A drone's flight controller senses motion, so it rides on soft mounts, away from rotor vibration. This part joins the two.

Requirements:
- Below: four silicone mounts, 8 mm across, tapped M3 at the top, at the corners of a 54 x 56 mm rectangle centred on the datum.
- Above: the controller, 84 x 44 x 16 mm and 40 g, centred, its 84 mm side along the 54 mm direction. Its underside is flat with no threads, and its sockets face up.
- Headroom from the mounts' tops to the deck above is 32 mm, and plugs need part of it.
- The mounts' screws must be reachable beside the controller.
- Dry air, 50 pieces a year.

With no threads in the controller, it has to be stuck down, which asks for a flat face. A laser-cut plate of 1.2 mm 7075-T6 sheet, deburred and anodised, gives that and uses little of the 32 mm headroom.

The plate measures 64 x 66 mm, 5 mm beyond the mount centres on each side. The controller overhangs it by 10 mm at both ends, which does no harm at 40 g. Across, the screws sit 28 mm from the middle and the controller ends at 22, so an M3 button head clears it by about 3 mm and a key reaches it from above.

A 34 x 26 window in the middle and a notch in each edge beside the controller take out metal. They leave 10 mm strips between them and a broad frame for the adhesive tape.

CAD program (FreeCAD, mm):

```python
"""Autopilot plate."""

import FreeCAD as App
import Part
from FreeCAD import Vector

M3_CLEAR = 3.4
PLATE_T = 1.2
WINDOW_R = 6
MOUNT_GRID = (54, 56)


def grid(x, y):
    return [(sx * x / 2, sy * y / 2) for sx in (1, -1) for sy in (1, -1)]


def rounded_box(x, y, length, width, radius):
    box = Part.makeBox(length, width, PLATE_T, Vector(x - length / 2, y - width / 2, 0))
    upright = [e for e in box.Edges if e.BoundBox.ZLength > PLATE_T / 2]
    return box.makeFillet(radius, upright)


def windows(rows):
    return [
        rounded_box(px, py, length, width, WINDOW_R)
        for x, y, length, width in rows
        for px, py in {(x, y), (x, -y)}
    ]


plate = rounded_box(0, 0, MOUNT_GRID[0] + 10, MOUNT_GRID[1] + 10, 5)
for window in windows([(0, 0, 34, 26), (0, 33, 34, 20)]):
    plate = plate.cut(window)
for x, y in grid(*MOUNT_GRID):
    plate = plate.cut(Part.makeCylinder(M3_CLEAR / 2, PLATE_T, Vector(x, y, 0)))

result = plate
Part.show(result)
```
